- The stem of a toy robot's antenna: it leaves the side of the head level, turns upward and carries a ball.
- Datum: where the level axis and the upright axis cross (mm).
- Head: soft foam, surface 3.9 inboard of the datum. Its seat will be moulded to fit the stalk and may reach 8.6 inboard.
- Ball: 6.8 across, centre 9.7 above the datum, with a 3.3 round socket from below whose floor is 1.2 under the centre.
- The upright part must not lean forward or back once glued.
- It is an ornament: no working load, but fingers will flick it, so it should be soft.
- One shape should serve both sides of the head.
- 200,000 a year.

A soft stem gives way when flicked, so I press it in EVA foam, which also matches the dough look. The ball's socket sets the diameter at 3.3 mm, and I keep that throughout.

The centreline runs 8.6 mm level and 8.5 mm up, to the socket's floor. The corner has a 1.9 mm radius, tight enough to look bent by hand while the inside still keeps a small curve.

A round stem would turn in a round hole. The underside therefore has a flat, 0.5 mm deep, over the innermost 3.5 mm. It lies wholly inside the head, where about 4.7 mm of the stem is buried, so it never shows. A 0.3 mm lead-in helps the end into its seat.

The stalk is symmetrical about the plane of its bend. Half a turn about the upright axis makes it the other side's stalk, with the flat still underneath. The mould parts in that same plane.

The part in CadQuery (millimetres):

```python
"""Stalk. The origin is the datum; X points away from the head, and Y points up.

STALK_Z and BALL_Z are heights on the robot; STALK_X, STALK_ROOT and STALK_FLAT_TO are distances from its middle.
"""

import cadquery as cq

LEAD_IN = 0.3
STALK_D, STALK_Z, STALK_X, STALK_BEND = 3.3, 61.7, 20.1, 1.9
STALK_ROOT, STALK_FLAT, STALK_FLAT_TO, BALL_SEAT = 11.5, 0.5, 15.0, 1.2
BALL_Z = 71.4


def make_stalk():
    path = (
        cq.Workplane("XY")
        .moveTo(STALK_ROOT - STALK_X, 0)
        .lineTo(-STALK_BEND, 0)
        .tangentArcPoint((0, STALK_BEND), relative=False)
        .lineTo(0, BALL_Z - BALL_SEAT - STALK_Z)
    )
    stalk = cq.Workplane("YZ", origin=(STALK_ROOT - STALK_X, 0, 0)).circle(STALK_D / 2).sweep(path)
    # Lead-in, and the flat that keeps it upright in the head
    stalk = stalk.faces("<X").edges().chamfer(LEAD_IN)
    flat = (
        cq.Workplane("XY")
        .box(STALK_X, STALK_D, STALK_D, centered=(False, False, True))
        .translate((STALK_FLAT_TO - 2 * STALK_X, STALK_FLAT - 1.5 * STALK_D, 0))
    )
    return stalk.cut(flat)


result = make_stalk()
```
